Design the cup that joins a signal tower's pole to the terminal carrier on which the light modules stand. Heights count down from the carrier's shoulder. The carrier's 50 mm flange ends at 1.5; below it come a 45.1 mm spigot to 4.5 and a 44 mm body to 11.5, with a 2.2 mm key slot at 180 degrees. Under the flange, on a 47.7 mm circle, runs a ridge 0.6 mm wide and 0.4 mm high that starts an ultrasonic weld and melts away in it. The carrier is flame-retardant polycarbonate and must be joined watertight. The 25 mm pole comes up from below and ends at 17, and six loose cores pass out of it. A push on the tower puts 13.7 N m into the pole's end and 12.5 N m on the flange. The outside must show where a module is entered, at 38 degrees. It is hosed, from -25 to +50 °C. Yearly need: 20,000.

The carrier's material settles the cup's: flame-retardant polycarbonate welds to it by ultrasound. The rim is 1.9 mm wide beside a chamfer that takes the flash. Welded over that width it sees 12,500 / (π x 24² x 1.9) = 3.6 MPa.

The pole's socket is 16 mm deep, so peak pressure is 6 x 13,700 / (25 x 16²) = 13 MPa. To get that depth the hub runs on 7.5 mm below the cup's floor. The pole stops against a ledge with an 18 mm hole for the cores.

Twelve thin ribs carry the load from the hub to the 2.3 mm outer wall. They end at 12 mm, 0.5 mm clear of the carrier. A 2 mm rib at 180 degrees keys the carrier, and a raised line 1 mm wide marks the entry angle. All of this draws straight, so a two-plate injection mould makes it.

The part in CadQuery (millimetres):

```python
"""Base cup."""

from math import asin, cos, degrees, radians, sin, tan
import cadquery as cq

DRAFT = 0.6
SLOPE = tan(radians(DRAFT))
WALL = 2
BODY_R = 25
MARK_AT = 13
KEY_AT = 180
KEY_W = 2
NECK_R = 23.4
WELL_R = 20
TWIST = 25
SHOULDER_Z = 126
CUP_H, CUP_BAND, CUP_FOOT_R, CUP_WALL, CUP_FILLET = 25.5, 10, 23.2, 2.3, 1
CUP_FLOOR, CUP_RIBS, CUP_RIB_T = 3, 12, 1.3
INDEX_W = 1
INDEX_L = 8
INDEX_H = 0.5
FLANGE_T = 1.5
FLOOR_Z = -9.5
CABLE_R = 9
POLE_D = 25
POLE_L = 105
GRIP, BOND_LINE, HUB_WALL, LEAD_IN = 16, 0.1, 3, 0.4  # the ends are bonded and sealed in their sockets
GASKET_T = 1.5
SILL_T = 2.5
POLE_Z = GASKET_T + SILL_T
HUB_BORE_R = POLE_D / 2 + BOND_LINE
HUB_R, HUB_MOUTH_R, HUB_END_R = HUB_BORE_R + HUB_WALL, HUB_BORE_R + GRIP * SLOPE, HUB_BORE_R + HUB_WALL - 0.5
POLE_TOP = POLE_Z + POLE_L - SHOULDER_Z


def polar(r, angle):
    return r * cos(radians(angle)), r * sin(radians(angle))


def turned(*points):
    """Solid of revolution from (r, z) corners; a third number rounds the corner."""
    corners = [p[:2] for p in points]
    profile = cq.Sketch().polygon(corners + corners[:1])
    for r, z, radius in (p for p in points if len(p) == 3):
        profile = profile.reset().vertices(cq.selectors.NearestToPointSelector((r, z, 0))).fillet(radius)
    return cq.Workplane("XZ").placeSketch(profile.reset()).revolve(360, (0, 0, 0), (0, 1, 0))


def rib(r0, r1, width, z, height):
    """Drafted rib along +x, thickest at z."""
    return (
        cq.Workplane("XY", origin=((r0 + r1) / 2, 0, z))
        .rect(r1 - r0, width)
        .extrude(height, taper=DRAFT)
    )


def pocket(r0, r1, count, rib_t, z):
    """Outline at z of the room with round corners between a rib on +x and the next."""
    step = 360 / count
    a0, a1 = (degrees(asin(rib_t / 2 / r)) for r in (r0, r1))
    outline = (
        cq.Workplane("XY", origin=(0, 0, z))
        .moveTo(*polar(r0, a0))
        .lineTo(*polar(r1, a1))
        .threePointArc(polar(r1, step / 2), polar(r1, step - a1))
        .lineTo(*polar(r0, step - a0))
        .threePointArc(polar(r0, step / 2), polar(r0, a0))
        .close()
        .val()
    )
    return outline.fillet2D(1, outline.Vertices())


seat, end, floor, band_r = POLE_TOP, POLE_TOP - GRIP, CUP_FLOOR - CUP_H, BODY_R - CUP_BAND * SLOPE
rib_z, wall_r, rim_r = FLOOR_Z - WALL - 0.5, band_r - CUP_WALL - 0.3, BODY_R - CUP_WALL

# between two ribs
room = cq.Workplane(obj=cq.Solid.makeLoft([
    pocket(HUB_R, CUP_FOOT_R - WALL, CUP_RIBS, CUP_RIB_T + 0.3, floor),
    pocket(HUB_R - 0.2, wall_r - 0.1, CUP_RIBS, CUP_RIB_T, rib_z + 0.1),
], True))

cup = turned(
    (BODY_R, -FLANGE_T), (band_r, -CUP_BAND), (CUP_FOOT_R, -CUP_H, CUP_FILLET), (HUB_R, -CUP_H, 1),
    (HUB_END_R, end), (HUB_MOUTH_R + LEAD_IN, end), (HUB_MOUTH_R, end + LEAD_IN), (HUB_BORE_R, seat),  # pole socket
    (CABLE_R, seat), (CABLE_R, seat + WALL, 0.5), (HUB_BORE_R, seat + WALL, 1), (HUB_BORE_R + 0.5, rib_z), (wall_r, rib_z),
    (band_r - CUP_WALL, -CUP_BAND), (rim_r, -FLANGE_T - LEAD_IN), (rim_r + LEAD_IN, -FLANGE_T),  # the chamfer takes the weld's flash
)
for i in range(CUP_RIBS):
    cup = cup.cut(room.rotate((0, 0, 0), (0, 0, 1), i * 360 / CUP_RIBS))

key = rib(WELL_R + WALL + 0.05, NECK_R, KEY_W, rib_z, -rib_z - FLANGE_T - LEAD_IN)
cup = cup.union(key.rotate((0, 0, 0), (0, 0, 1), KEY_AT))

# index line
index = rib(BODY_R - 1, BODY_R + INDEX_H, INDEX_W, -FLANGE_T, FLANGE_T - INDEX_L)
cup = cup.union(index.rotate((0, 0, 0), (0, 0, 1), MARK_AT + TWIST))

result = cup
```
